Foot pads for the landing skids of a 25 kg drone, one near each end of both skids.

- Datum: the middle of the skid, on its axis.
- The skid is an 18 mm aluminium tube that ends 266 mm from the middle.
- Leg fittings, 12 mm in radius below the axis, reach 79 mm from the middle. They must stay off the ground.
- Load: 61 N on each pad at rest, 184 N in a hard level landing.
- Lands on stubble, stones and concrete; wet with spray; must not soak up liquid.
- A worn pad is replaced by the dealer.
- Quantity: 1,200 a year.

The pad has to cushion the landing and stand lower than the leg fittings. Foam tube, 30 mm outside with an 18 mm bore, does both: its 6 mm wall puts the skid's axis 15 mm above the ground, so the fittings clear it by 3 mm. The foam can lose half its wall, to squash and wear together, before metal touches. At 3 mm of squash the pad stands on a strip 18 mm wide, so 184 N presses it with 184 / (172 × 18) = 0.06 MPa. Soft pipe lagging gives way further than that, so the foam must be a firm grade: 184 N on a pad, slid on an 18 mm bar and laid on a flat plate, may squash it by 2 mm at most. The last millimetre is for wear and for the bending of the skid.

It is plain stock, sawn to length, so it needs no tool and a dealer can cut a spare. Closed cells keep spray out.

I make it 172 mm long, from the end of the tube to 15 mm short of the leg fitting. That spreads 184 N to about 1 N for each millimetre of length, and sets the feet as far apart as the skid allows. The bore matches the tube and leaves the whole inner face for adhesive.

The part in FreeCAD (millimetres):

```python
"""Skid sleeve. z runs outward on the skid's axis, from the pad's inner end, 94 mm from the skid's middle."""

import FreeCAD as App
import Part
from FreeCAD import Vector

LEG_D = 18
FOAM_D = 30
FOAM_L = 172


def make_skid_sleeve():
    outside = Part.makeCylinder(FOAM_D / 2, FOAM_L)
    inside = Part.makeCylinder(LEG_D / 2, FOAM_L)
    return outside.cut(inside)


result = make_skid_sleeve()
Part.show(result)
```
